We need the screw that grips a copper busbar and so carries a 4.3 kg current transformer. Four are used per unit, 20,000 a year.

Heights are from the surface that the bar lies on. The screw runs vertically in a fixed brass M8 x 1.25 thread from 37.5 to 50.5 mm. The top of the bars is at 10, 20 or 30 mm. For fitting, the screw must back out above 36.9 mm without its top passing 84.5 mm. With the lowest bar, at least 8 mm of full thread must engage.

The fitter works from above with a 5.5 x 1 mm flat screwdriver, which must follow the screw down into the threaded hole. Normal tightening gives 1,600 N of thrust, and a full hand effort of 4 N m gives 4,300 N. The screw must not slide on the copper or work loose. The cabinet is dry.

The screw has no head, because its top must sink into the threaded hole on a single bar. A slot 1.2 mm wide and 2.5 mm deep takes the driver.

Length follows from the lowest bar. With the point at 10 mm, a 37 mm screw ends at 47 mm, 9.5 mm into the thread, or 8.7 mm without its 0.8 mm chamfer. A 35 mm screw would keep only 6.7 mm. Backed out to 36.9 mm, its top is at 73.9 mm, well under the limit.

The tip is a 90° cone, 3.5 mm long, with a 1 mm flat. At 1,600 N the flat presses with about 2,000 MPa, so it sinks into the copper and locates the unit. That calls for a hardened steel: boron bolt wire, cold formed, thread rolled, pointed on a lathe, hardened and zinc plated. The small lead angle, 3.2°, keeps a steady load from backing the thread off; its hold under vibration is to be tested.

CAD program (build123d, mm):

```python
"""Clamp screw. Stands on its point."""

from build123d import *

CLAMP_D = 8
CLAMP_L = 37
CLAMP_CHAMFER = 0.8
POINT_D, POINT_L = 1, 3.5
SLOT_W, SLOT_DEPTH = 1.2, 2.5

r = CLAMP_D / 2
with BuildPart() as screw:
    with BuildSketch(Plane.XZ):
        Polygon((0, 0), (POINT_D / 2, 0), (r, POINT_L), (r, CLAMP_L), (0, CLAMP_L), align=None)
    revolve(axis=Axis.Z)
    chamfer(screw.edges().sort_by(Axis.Z)[-1], CLAMP_CHAMFER)
    with Locations((0, 0, CLAMP_L)):
        Box(CLAMP_D, SLOT_W, 2 * SLOT_DEPTH, mode=Mode.SUBTRACT)

result = screw.part
```
